Design the lid for a round service opening in a robot's upper arm, behind which cable plugs are joined. The opening is 154 mm across in a flat seat 185 mm across, with six M4 threads evenly spaced on a 169 mm circle. A swivel conduit fitting with an M32 thread 12 mm long, held by a locknut 6 mm thick and 38 mm across flats, has to stand on the lid 50 mm from the opening's centre, in line with a gap between two screws; allow 50 N on it from the conduit as the arm swings. The lid moves with the arm, comes off whenever a harness is changed, keeps out workshop dust, and 300 are needed each year.

Nothing here needs depth, so the lid is a flat disc, laser-cut from 3 mm 5052 aluminium and 184 mm across. It overlaps the opening by 15 mm all round, and the six 4.5 mm holes lie in the middle of that band.

The fitting's thread is 12 mm long and its nut takes 6, so the sheet could be up to 6 mm thick. With 3 mm the nut has its full thread, and the sheet is ample for 50 N. The disc weighs about 0.2 kg, where steel of the same thickness would add 0.4 kg to a moving arm.

The hole for the fitting is 32.5 mm, 50 mm from the centre. The locknut's corners reach 72 mm out, so it passes inside the 77 mm radius of the opening and the lid lifts off with the fitting still on it.

CAD program (FreeCAD, mm):

```python
"""Shoulder hatch."""

import math
import FreeCAD as App
import Part
from FreeCAD import Vector

CLEARANCE = {3: 3.4, 4: 4.5, 5: 5.5, 6: 6.6, 8: 9, 10: 11, 12: 13.5, 16: 18}  # ISO 273 medium series, save M16, which has 17.5 there


def polar(r, angle):
    return r * math.cos(math.radians(angle)), r * math.sin(math.radians(angle))


def ring(circle, count, start=0):
    return tuple(polar(circle / 2, start + 360 * k / count) for k in range(count))


GLAND = 32
HATCH_THICK = 3
HATCH_2 = (154, 184)  # opening, cover
HATCH_2_SCREWS = ring(sum(HATCH_2) / 2, 6)
HATCH_2_GLAND = (0, 50)


def rod(d, start, end, spot=(0, 0)):
    x, y = spot
    return Part.makeCylinder(d / 2, end - start, Vector(x, y, start))


size = HATCH_2
screws = HATCH_2_SCREWS
gland = HATCH_2_GLAND

plate = rod(size[1], 0, HATCH_THICK)
plate = plate.cut(rod(GLAND + 0.5, 0, HATCH_THICK, gland))
plate = plate.cut([rod(CLEARANCE[4], 0, HATCH_THICK, spot) for spot in screws])

result = plate
Part.show(result)
```
